- 2,000 a year, for a small four-rotor aircraft used outdoors.
- The part closes the arm joint from below, reaches forward to hold the camera cage, and carries the payload straps.
- Datum: the middle of the rotors; x sideways, y rearward, mm.
- Four arm roots lie on it, 14.5 wide at 45° to the y axis, with M3 screws at 11 and 33.5 from the datum.
- Two M3 posts stand at (±10, -47).
- The cage has two upright side plates, 2 thick, with inner faces 20 apart. Each crosses this plate from y = -86.8 to -78.2. They go in from the centreline and move outward. In a landing they push up under this plate between y = -78 and -72.
- The camera looks forward between them, and a cross-bar joins them just below this plate.
- Loads: 25 N up at each rotor, 165 out; 52 N down from the straps at full thrust.

Two jobs shape this plate: clamping the arm roots and gripping the cage. I rout it from 2 mm 7075-T6 sheet, anodised. It is 125 mm long and stops just behind the arm joint, because nothing farther back needs support from below.

Lobes run out along each arm past the outer screw, and 16 mm rounds join them at the sides and rear, so that the moments meet no sharp corner.

The nose is an open bay with a slot in each side. The side plates enter through the bay and move outward into slots 8.8 mm long, which gives 0.2 mm of play. The slots' mouths have 0.4 mm lead-ins. Their blind corners are relieved with 0.85 mm radius cuts, since a round cutter would otherwise leave metal where a square edge must seat. Solid plate behind each slot takes the landing push. The prongs outside the slots only locate the cage.

CAD program (CadQuery, mm):

```python
"""Nose plate. Lies under the arms and clamps their roots."""

from math import cos, radians, sin, sqrt
import cadquery as cq

ARM_ANGLES = (-45, 45, 135, 225)  # front left, rear left, rear right, front right
NOSE_T = 2
CHEEK_T = 2
M3_CLEAR = 3.2
RELIEF_R = 0.85  # the cutter runs out past each corner that a tenon fills
ARM_W = 14.5
ARM_SCREWS = (11, 33.5)  # along the arm
LOBE_R, WAIST_R = 43.5, 16  # reach of the plates along the arms, and the round between two arms
NOSE_POSTS = [(x, -47) for x in (-10, 10)]
BODY_HALF, WIDE_HALF = 14.6, 17.8
NOSE_TIP = -90
NOSE_BAY = -76.5
CAGE_W = 20
BARS, BAR_EYE_R = [(-82.5, 3.5), (-61.5, 48)], 4.3
FOOT_TENON = (BARS[0][0] - BAR_EYE_R, BARS[0][0] + BAR_EYE_R)  # front and rear
KEY_PLAY, KEY_LEAD_IN = 0.2, 0.4  # along each slot, and across the cage
FOOT_SLOT = (FOOT_TENON[0] - KEY_PLAY / 2, FOOT_TENON[1] + KEY_PLAY / 2)


def on_arm(angle, r, v=0):
    """The point r along the arm at that angle and v to its left."""
    a = radians(angle)
    return r * cos(a) - v * sin(a), r * sin(a) + v * cos(a)


def lobe(angle):
    return [(*on_arm(angle, LOBE_R, side * ARM_W / 2), 3) for side in (-1, 1)]


CROTCH = ARM_W / sqrt(2)  # where the edges of two arms cross
ARM_HOLES = [on_arm(a, r) for a in ARM_ANGLES for r in ARM_SCREWS]
SLOT_X = CAGE_W / 2 + CHEEK_T + KEY_PLAY / 2

(front, rear), inner, c = FOOT_SLOT, CAGE_W / 2 - 0.5, KEY_LEAD_IN

# Outer corners of the left half, from the tip to the rear: (x, y, radius)
outer = [
    (inner + 0.5, NOSE_TIP, 0.8), (15, NOSE_TIP, 1), (WIDE_HALF, -84.5, 2), (WIDE_HALF, -68, 2), (BODY_HALF, -63, 2),
    (BODY_HALF, -BODY_HALF - CROTCH, 5), *lobe(-45), (CROTCH, 0, WAIST_R), *lobe(45),
]

# Left half, with the tenon slot and its corner reliefs
plate = (
    cq.Workplane("XY")
    .moveTo(0, NOSE_BAY)
    .lineTo(inner, NOSE_BAY)
    .lineTo(inner, rear + c)
    .lineTo(inner + c, rear)
    .lineTo(SLOT_X, rear)
    .threePointArc((SLOT_X + RELIEF_R, rear - RELIEF_R), (SLOT_X, rear - 2 * RELIEF_R))
    .lineTo(SLOT_X, front + 2 * RELIEF_R)
    .threePointArc((SLOT_X + RELIEF_R, front + RELIEF_R), (SLOT_X, front))
    .lineTo(inner + 0.5 + c, front)
    .lineTo(inner + 0.5, front - c)
    .polyline([(x, y) for x, y, _ in outer], includeCurrent=True)
    .lineTo(0, CROTCH)
    .close()
    .extrude(NOSE_T)
)
for x, y, r in [(inner, NOSE_BAY, RELIEF_R)] + outer:
    plate = plate.edges(cq.selectors.NearestToPointSelector((x, y, NOSE_T / 2))).fillet(r)

# Both halves, and the round between the rear arms
plate = plate.mirror("YZ", union=True)
plate = plate.edges(cq.selectors.NearestToPointSelector((0, CROTCH, NOSE_T / 2))).fillet(WAIST_R)

result = (
    plate.faces(">Z")
    .workplane(origin=(0, 0, 0))
    .pushPoints(ARM_HOLES + NOSE_POSTS)
    .hole(M3_CLEAR)
)
```
